The back of a camp chair is a mesh panel held between two 20 mm round uprights. This part connects the panel to the upright on the sitter's left. Heights run up the upright from its pivot on the seat rail.

- The mesh lies on the sitter's side, and its free width begins 84 mm inward from the upright's axis.
- Brackets project backward from the upright: one centred at 10 mm, 26 mm high; one at 168 mm, 22 mm high; one at 701 mm, 26 mm high. All are 20 mm wide, and the top one reaches furthest, 49 mm behind the upright's axis.
- The upright, with its end plug, stops at 779 mm.
- The upright is pushed in during assembly, after sewing; the brackets are already on it.
- Separate pieces are sewn to this part: a cloth top, which rests on the plug and so hangs the back from the upright, and binding tape along the cut edges.
- Estimated inward pull from a 150 kg sitter lying back: 640 N, spread along the length.
- Sun and rain; 60,000 a year.

Spread over 747 mm, the pull is only 0.9 N per mm, so 0.5 mm polyester cloth is enough. The cloth folds round the tube and both layers meet in a 12 mm lap on the mesh. The load then reaches the upright with no fasteners. Only at the two windows described below is the loop open, and there the cloth above and below takes the pull: 640 N over 747 - 2 x 48 = 651 mm is 1.0 N per mm, still little for this cloth.

It runs from 32 to 779 mm. The lower end clears the bottom bracket by 9 mm, and the upper end is level with the plug.

The other two brackets need windows, at 168 and 692 mm. Each is 48 mm high at the tube and runs a quarter of the way round it, then narrows to 3 mm over 65 mm toward the mesh. Only the rear layer is cut, so the front layer stays whole where the sitter leans. The 0.05 mm of slack in radius is only how the taut cloth is drawn, not a sewing tolerance. Until the mesh is drawn taut, the pocket is loose and 178 mm round inside. The tube with its top bracket is 2 x 49 + 20 + 31 = 149 mm round, so the upright can be pushed in. Pieces are die-cut in stacks, folded and sewn.

The part in OpenSCAD (millimetres):

```openscad
// Left back sleeve.

$fn = 96;

UPRIGHT_TUBE = [20, 1.4];
CLOTH = 0.5;
UPRIGHT_X = 264;
ARM_AT = 168;
MESH_X = 180;
LAP = 12;
SLACK = 0.05;
BACK_SPAN = [32, 779];
OPENINGS = [ARM_AT, 692];
OPENING = [24, 1.5, 65];  // half heights at the tube and at the tip, length
BACK_SLEEVE = [UPRIGHT_TUBE[0] / 2 + SLACK, UPRIGHT_X - MESH_X];
eps = 0.01;

function polar(length, angle) = length * [cos(angle), sin(angle)];

// The centre of the circle through three points.
function arc_centre(a, b, c) =
    let (p = b - a, q = c - a)
    a + [q.y * (p * p) - p.y * (q * q), p.x * (q * q) - q.x * (p * p)] / (2 * cross(p, q));

// The angle at which the rear layer runs from the tube down to the seam.
function sleeve_slope(r, reach) =
    atan2(r - CLOTH, reach - LAP) + asin(r / norm([reach - LAP, r - CLOTH]));

// A sleeve's section, k outside the cloth's inner face and lengthened by over at the seam.
module sleeve_outline(size, k, over = 0) {
    r = size[0];
    reach = size[1];
    slope = sleeve_slope(r, reach);
    steps = ceil($fn * (180 + slope) / 360);
    polygon([
        polar(r + k, 90 + slope),
        [LAP - reach - k * tan(slope / 2), CLOTH - r + k],
        [-reach - over, CLOTH - r + k],
        [-reach - over, -r - k],
        for (i = [0 : steps - 1]) polar(r + k, -90 + (180 + slope) * i / steps)
    ]);
}

// Cloth folded round a tube along y and lapped on the mesh toward -x; the sitter is on its -z side.
module sleeve(size, span) {
    translate([0, span[1], 0])
        rotate([90, 0, 0])
            linear_extrude(span[1] - span[0])
                difference() {
                    sleeve_outline(size, CLOTH);
                    sleeve_outline(size, 0, eps);
                }
}

module lens(half, tip, length) {
    middle = 0.72 * half + 0.28 * tip;
    centre = arc_centre([0, half], [-length / 2, middle], [-length, tip]);
    r = norm([0, half] - centre);
    from = atan2(half - centre.y, -centre.x);
    to = atan2(tip - centre.y, -length - centre.x);
    steps = $fn / 2;
    edge = [
        [eps, half],
        [0, half],
        for (i = [1 : steps - 1]) centre + polar(r, from + (to - from) * i / steps),
        [-length, tip]
    ];
    polygon([
        each edge,
        for (i = [len(edge) - 1 : -1 : 0]) [edge[i].x, -edge[i].y]
    ]);
}

// A window in a sleeve's rear layer, which runs on a quarter of the way round the tube.
module opening(size, half, tip, length) {
    r = size[0];
    rotate([0, -sleeve_slope(r, size[1]), 0])
        union() {
            translate([0, 0, r - CLOTH / 2])
                linear_extrude(3 * CLOTH)
                    lens(half, tip, length);
            translate([0, -half, 0])
                cube([2 * r, 2 * half, 2 * r]);
        }
}

module make_right_back_sleeve() {
    difference() {
        sleeve(BACK_SLEEVE, BACK_SPAN);
        for (y = OPENINGS)
            translate([0, y, 0])
                opening(BACK_SLEEVE, OPENING[0], OPENING[1], OPENING[2]);
    }
}

mirror([1, 0, 0])
    make_right_back_sleeve();
```
